This is the upper right side member of a competition robot's open frame, 940 mm long, and one is needed a year. 25 mm square end rails butt against its inner face at both ends, and 25 mm square posts stand under its ends. Measured from mid-length, at mid-height, a mast foot bolts to the inner face with M6 at 335 and 375 mm toward the back, a brace foot with M6 at 424 mm toward the front, and a thin side panel is riveted to the outer face at 0 and 400 mm each way with 4 mm rivets; the mast foot may press down with 500 N when the robot is bumped, and the whole frame has to stay light.

The rail joins members that are 25 mm square, so I use the same section: 6061-T6 tube with 3 mm walls, sawn to 940 mm, drilled in a jig and welded into the frame. It weighs 0.67 kg.

The mast foot sits about 100 mm from the rear post. 500 N there gives about 46 N m, and 46 N m / 1,735 mm³ = 27 MPa, low even for metal softened by welding. All holes lie at mid-height, where this bending is least.

An M6 bolt would squeeze the hollow tube. Each bolt position therefore has a 10.2 mm hole in the outer wall, which lets in a 10 mm crush sleeve, and a 6.6 mm hole in the inner wall, against which the sleeve is clamped. The panel's 4.1 mm rivet holes go through the outer wall only.

The model, in build123d:

```python
"""Right top rail."""

import math
from build123d import *

CLEAR = {3: 3.4, 4: 4.5, 5: 5.5, 6: 6.6, 8: 9}  # clearance holes for metric screws, by thread size
RIVET_HOLE = 4.1
CRUSH_D = {5: 10, 6: 10, 8: 12}  # sleeves that keep a bolt from crushing a tube
TUBE = 25
WALL = 3
LENGTH = 940
PANEL_RIVETS = (-400, 0, 400)
NEAR_FOOT_BOLTS = (335, 375)
NEAR_BRACE_FOOT = -424
UP = (Align.CENTER, Align.CENTER, Align.MIN)
X = Vector(1, 0, 0)
Y = Vector(0, 1, 0)


def tan(degrees):
    return math.tan(math.radians(degrees))


def hole(at, along, d, depth, **more):
    return dict(at=tuple(at), along=tuple(along), d=d, depth=depth, **more)


def one_wall(spots, out, d, half=TUBE / 2):
    """Holes in one wall of a tube that lies along x."""
    return [hole(X * x + out * half, -out, d, WALL + 1) for x in spots]


def for_sleeve(spots, out, size, half=TUBE / 2):
    """A crush sleeve enters through the wall at out, and the bolt clamps it against the other wall."""
    return one_wall(spots, out, CRUSH_D[size] + 0.2, half) + one_wall(spots, -out, CLEAR[size], half)


def cut_holes(holes):
    """Drills, reams and taps the part being built."""
    for h in holes:
        r = h.get("ream", h["d"]) / 2
        with Locations(Plane(h["at"], z_dir=h["along"])):
            Cylinder(r, h["depth"], align=UP, mode=Mode.SUBTRACT)
            if "tap" in h:
                Cylinder(h["tap"] / 2, h["tap_depth"], align=UP, mode=Mode.SUBTRACT)
                with Locations((0, 0, h["depth"])):
                    Cone(r, 0, r / tan(59), align=UP, mode=Mode.SUBTRACT)
            if "tip" in h:
                Cylinder(h["d"] / 2, h["tip"], align=UP, mode=Mode.SUBTRACT)
                with Locations((0, 0, h["tip"])):
                    Cone(h["d"] / 2, 0, h["d"] / 2 / tan(59), align=UP, mode=Mode.SUBTRACT)
            if "countersink" in h:
                Cone(h["countersink"] / 2, r, h["countersink"] / 2 - r, align=UP, mode=Mode.SUBTRACT)


RIGHT_RAIL_BOLTS = (NEAR_BRACE_FOOT, *NEAR_FOOT_BOLTS)
LEFT_RAIL_HOLES = one_wall(PANEL_RIVETS, -Y, RIVET_HOLE)
RIGHT_RAIL_HOLES = LEFT_RAIL_HOLES + for_sleeve(RIGHT_RAIL_BOLTS, -Y, 6)
length = LENGTH
holes = RIGHT_RAIL_HOLES
w = TUBE
h = TUBE
wall = WALL
start = None

with BuildPart() as tube:
    with BuildSketch(Plane.YZ.offset(-length / 2 if start is None else start)):
        Rectangle(w, h)
        Rectangle(w - 2 * wall, h - 2 * wall, mode=Mode.SUBTRACT)
    extrude(amount=length)
    cut_holes(holes)

result = tube.part
```
